When a breaker is racked in or out, a crank at each side drives it along a fixed rail. We need the pin that joins the two.

Take the crank's inner face as datum and measure outward. The crank is 6 mm thick, of structural steel, and has room for a 10 mm hole 36 mm from its shaft. The rail lies from 8.2 to 16.2 mm, with an upright fork 12 mm wide. The cradle's wall begins at 16.7. As the crank swings 88°, the pin slides some 10 mm up and down in the fork. The breaker is also set down from above, so the pin must drop into the fork freely.

Racking loads each pin with 500 N. A short circuit adds a brief thrust, estimated at 3 kN a pin. The crank's inner face runs close to the breaker's side plate, so nothing may project there. 6,000 a year.

The pin hangs from one side, so the fault thrust bends it. From the crank's outer face to the middle of the rail is 6.2 mm: 3 kN × 6.2 mm = 18.6 N·m. In the 10 mm tail, the thinnest section, that gives about 190 MPa.

The journal is 11.8 mm in diameter, 0.2 less than the fork, so it slides and drops in easily. It ends 15.7 mm from the datum, half a millimetre inside the rail's outer face and clear of the cradle's wall.

The tail fills the crank's 6 mm thickness and is spun over into a countersink. The head is flush, so nothing projects inside, and the journal's shoulder seats on the outer face.

The two ends want opposite properties: a hard sliding surface and a soft tail. 16MnCr5 allows both. The pin is turned from bar, and only the journal is case-hardened and ground.

The part in build123d (millimetres):

```python
"""Crank pin, drawn as fitted, with its tail already spun over. x runs outward from the breaker's middle: the crank's inner face, the brief's datum, is at x = 143.3."""

from math import radians, tan
from build123d import *

ADD = Mode.ADD
RIGHT = (1, 0, 0)
UP = (0, 0, 1)
ORIGIN = (0, 0)
RIVET_HEAD = 1
CASE_HALF = 140
CHEEK_T = 3
CHEEK_OUT = CASE_HALF + CHEEK_T
CRANK_X, CRANK_T = CHEEK_OUT + 0.3, 6
RAIL_X = 151.5
RAIL_T = 8


def side(x):
    return Plane.YZ.offset(x)


def pegs(plane, d, depth, *centres, draft=0, mode=ADD):
    """Round features from a plane, along its normal (against it for a negative depth), narrowing by the draft."""
    far = d / 2 - abs(depth) * tan(radians(draft))
    with Locations(*[plane.location * Pos(*c, depth / 2) * Rot(180 * (depth < 0), 0, 0) for c in centres]):
        Cone(d / 2, far, abs(depth), mode=mode) if draft else Cylinder(d / 2, abs(depth), mode=mode)


def rivet_heads(plane, d, way, *centres, mode=ADD):
    """The flush head of a tail that is spun over, or its countersink."""
    pegs(plane, d + 2 * RIVET_HEAD, way * RIVET_HEAD, *centres, draft=45, mode=mode)


def turned(start, *steps, bore=0, edge=0.3, axis=Axis.X):
    """A turned body along an axis from start; each step is (diameter, where it ends). Both ends are chamfered."""
    corners, position = [], start
    for d, end in steps:
        corners += [(position, d / 2), (end, d / 2)]
        position = end
    if edge:
        first, last = corners[0][1], corners[-1][1]
        corners = [(start, first - edge), (start + edge, first), *corners[1:-1], (position - edge, last), (position, last - edge)]
    across = Vector(UP) if axis != Axis.Z else Vector(RIGHT)
    section = Face(Wire.make_polygon([axis.direction * a + across * r for a, r in [(start, bore / 2), *corners, (position, bore / 2)]]))
    revolve(section, axis)


with BuildPart() as pin:
    turned(CRANK_X, (10, CRANK_X + CRANK_T), (11.8, RAIL_X + RAIL_T - 0.5))
    rivet_heads(side(CRANK_X), 10, 1, ORIGIN)

result = pin.part
```
